Thirty times a year, a rover's removable shell needs its front end closed. The shell's hood is one folded 2 mm sheet of 5052 aluminium. It is 396 mm wide inside, its ceiling is 383 mm above the floor, its inner bend radius is 2 mm, and its sides end 135 mm above the floor. Two lamps with 50 mm threaded necks pass through the wall 112 mm either side of the centre, 240 mm above the floor, and seal on its outer face under 65 mm rings. People will push the rover by this wall, with about 100 N in the middle. It meets damp air and splashes, and no joint may show.

A hidden joint asks for a weld that can be ground flush, so the wall is the hood's own alloy and thickness, 2 mm 5052, and is painted with it. It stays flat. Folded flanges would lap inside the hood and leave a crevice for water.

The blank is 396 × 248 mm and fits inside the hood's section. Its upper corners have a 2 mm radius to follow the bends.

The lamp holes are 50.5 mm, a quarter of a millimetre clear all round, so the lamps' sealing rings keep 7 mm of sheet to press on. A 100 N push in the middle, taken as a strip held at both sides, gives 9.9 N m over 165 mm³, or 60 MPa, against about 190 for the sheet. The lower edge is the only one not welded, and it is broken 0.3 mm for hands.

CAD program (CadQuery, mm):

```python
"""Front wall, drawn lying flat: x runs from the centre to the rover's left, y is the height above the floor, and the outer face is at z = 2."""

import cadquery as cq

SIDES = (-1, 1)  # right, left
SHEET = 2
BEND_R = 2
EDGE_BREAK = 0.3  # brushed on the lower edge, inside and out
SHELL_W = 400
SHELL_H = 250
SKIRT_Z = 135
DECK_Z = SKIRT_Z + SHELL_H
INNER_W, CEILING = SHELL_W - 2 * SHEET, DECK_Z - SHEET
EYE_X = 112
EYE_Z = 240
EYE_THREAD = 50

EYES = [(s * EYE_X, EYE_Z) for s in SIDES]


def end_wall():
    return (
        cq.Workplane("XY", origin=(0, SKIRT_Z, 0))
        .box(INNER_W, CEILING - SKIRT_Z, SHEET, centered=(True, False, False))
        .edges("|Z and >Y")
        .fillet(BEND_R)
    )


wall = (
    end_wall()
    .faces("<Y")
    .edges("|X")
    .chamfer(EDGE_BREAK)
    .faces(">Z")
    .workplane(origin=(0, 0, 0))
    .pushPoints(EYES)
    .hole(EYE_THREAD + 0.5)
)

result = wall
```
